In a coin-eating toy this arm carries one end of a tray and is the piece that the drive pushes, 20,000 a year, indoors. Places are in mm from its shaft, (rearward along the arm, upward square to it), with the toy at rest and the arm sloping 13 degrees down to the front: the 3 mm thick tray's 9.4 mm wide tab enters at (-62, -2), turned 3 degrees nose up from the arm, with a 5 mm ring terminal and lead passing just above it; a 2 mm pin, whose link tips the toy's head back, turns at (-21, 10); a 6 mm hub sits on the shaft, and its lever is screwed on at 9 and 19.5 in front. A cam of 20 mm radius, turning about (29.1, 1.5) with its near side moving down, must lift the tray by 55 degrees, and a fixed disc 17 mm across at (1.7, -24) must stop it at 60, also when a hand pushes up with 20 N at the tray's front edge, 79 mm from the shaft, or forces the head back with 20 N at its top front edge, 85 mm from the head's hinge. The links of this arm and its twin then pull 19.7 mm from that hinge and 23 mm from the shaft, and only this arm meets the disc.

The push against the stop sizes this arm. The stop acts 17 mm from the shaft, so a push on the tray puts 20 × 79 / 17 = 93 N on the tail. A push on the head is worse: the links pull with 20 × 85 / 19.7 = 86 N, and the tail takes 86 × 23 / 17 = 116 N. The upright section at its root, 9.4 mm high in 3 mm plywood, lies 10.3 mm from that force: 116 × 10.3 / 44 = 27 MPa. Birch plywood bears that along its face grain, but not surely across it, so the arm must be cut with the face grain lengthwise.

The hub's seat is a closed 6.3 mm hole. The upper edge rises to 8.5 mm there, which leaves 5.3 mm of wood above the hole and 4 mm below.

The cam bears on an arc of 9 mm radius about (11.5, -4). They meet below the line between shaft and cam, so friction helps the lift. A 1.5 mm tip radius meets the stop.

In front the arm is 14.4 mm deep and ends in a round hand. Its 9.2 mm mortise grips the tab by 0.2 mm, and a 5.5 mm hole above passes the terminal. A lobe carries the pin in a 2.3 mm hole, and two 1.7 mm pilots take the lever's screws. One laser cut makes it all.

CAD program (build123d, mm):

```python
"""Left arm."""

from math import acos, atan2, cos, degrees, dist, radians, sin
from build123d import *

PLY = 3
SLOT_PLAY = 0.2                 # the mortise's size over 9 by 3; the tray's tab is 9.4 wide, and so is gripped
TAB = 9
PILOT = 1.7
RUN = 2.3                       # hole in which a rod turns
ARM_SLOPE, ARM_L, ARM_HALF = 13, 64, 7.2
LOBE, LOBE_R = (-21, 10), 6
TAIL, TAIL_R = (11.5, -4), 9        # the arc that the cam bears on; they meet below their line of centres, so that friction helps the lift
TAIL_FROM, TAIL_TO, TIP_R = 22, 117, 1.5
HUMP = ((-12, ARM_HALF), (-8, 8.5), (2, 8.5))
SEAT_D = 6.3
ROCKER_SCREWS = (-9, -19.5)
TRAY_AT, TRAY_TILT = (-62, -2), 10  # nose down, so that a coin starts to slide only when the tray aims near the mouth
LEAD_HOLE = 5.5


def polar(r, angle, centre=(0, 0)):
    return (centre[0] + r * cos(radians(angle)), centre[1] + r * sin(radians(angle)))


def heading(a, b):
    return degrees(atan2(b[1] - a[1], b[0] - a[0]))


TIP = polar(TAIL_R - TIP_R, TAIL_FROM, TAIL)


def slots(places, angle=0, length=TAB):
    with Locations(*places):
        Rectangle(length + SLOT_PLAY, PLY + SLOT_PLAY, rotation=angle, mode=Mode.SUBTRACT)


def holes(places, d):
    with Locations(*places):
        Circle(d / 2, mode=Mode.SUBTRACT)


def hull(a, ra, b, rb, mode=Mode.ADD):
    """Two circles and the tangents between them."""
    way, spread = heading(a, b), degrees(acos((ra - rb) / dist(a, b)))
    Polygon(polar(ra, way - spread, a), polar(rb, way - spread, b), polar(rb, way + spread, b), polar(ra, way + spread, a), align=None, mode=mode)
    for centre, r in ((a, ra), (b, rb)):
        with Locations(centre):
            Circle(r, mode=mode)


def arm_front():
    """The arm in front of its shaft: the round hand with the tray's mortise and the lead's hole, the lobe for the link's pin, and the lever's pilots."""
    with BuildSketch() as arm:
        Rectangle(ARM_L, 2 * ARM_HALF, align=(Align.MAX, Align.CENTER))
        with Locations((-ARM_L, 0)):
            Circle(ARM_HALF)
        hull((LOBE[0], 0), LOBE_R, LOBE, LOBE_R)
        holes([LOBE], RUN)
        holes([(u, 0) for u in ROCKER_SCREWS], PILOT)
        with Locations(Location(TRAY_AT, TRAY_TILT - ARM_SLOPE)):
            slots([(0, 0)])
            holes([(0, PLY / 2 + 1)], LEAD_HOLE)
    return arm.sketch


heel = (0, -ARM_HALF)
under = polar(TIP_R, heading(TIP, heel) + degrees(acos(TIP_R / dist(TIP, heel))), TIP)
tip, root = polar(TAIL_R, TAIL_FROM, TAIL), polar(TAIL_R, TAIL_TO, TAIL)
with BuildPart() as part:
    with BuildSketch():
        with BuildLine():
            Polyline(root, *HUMP[::-1], heel, under)
            RadiusArc(under, tip, -TIP_R)
            RadiusArc(tip, root, -TAIL_R)
        make_face()
        add(arm_front())
        holes([(0, 0)], SEAT_D)
    extrude(amount=PLY)

result = part.part
```
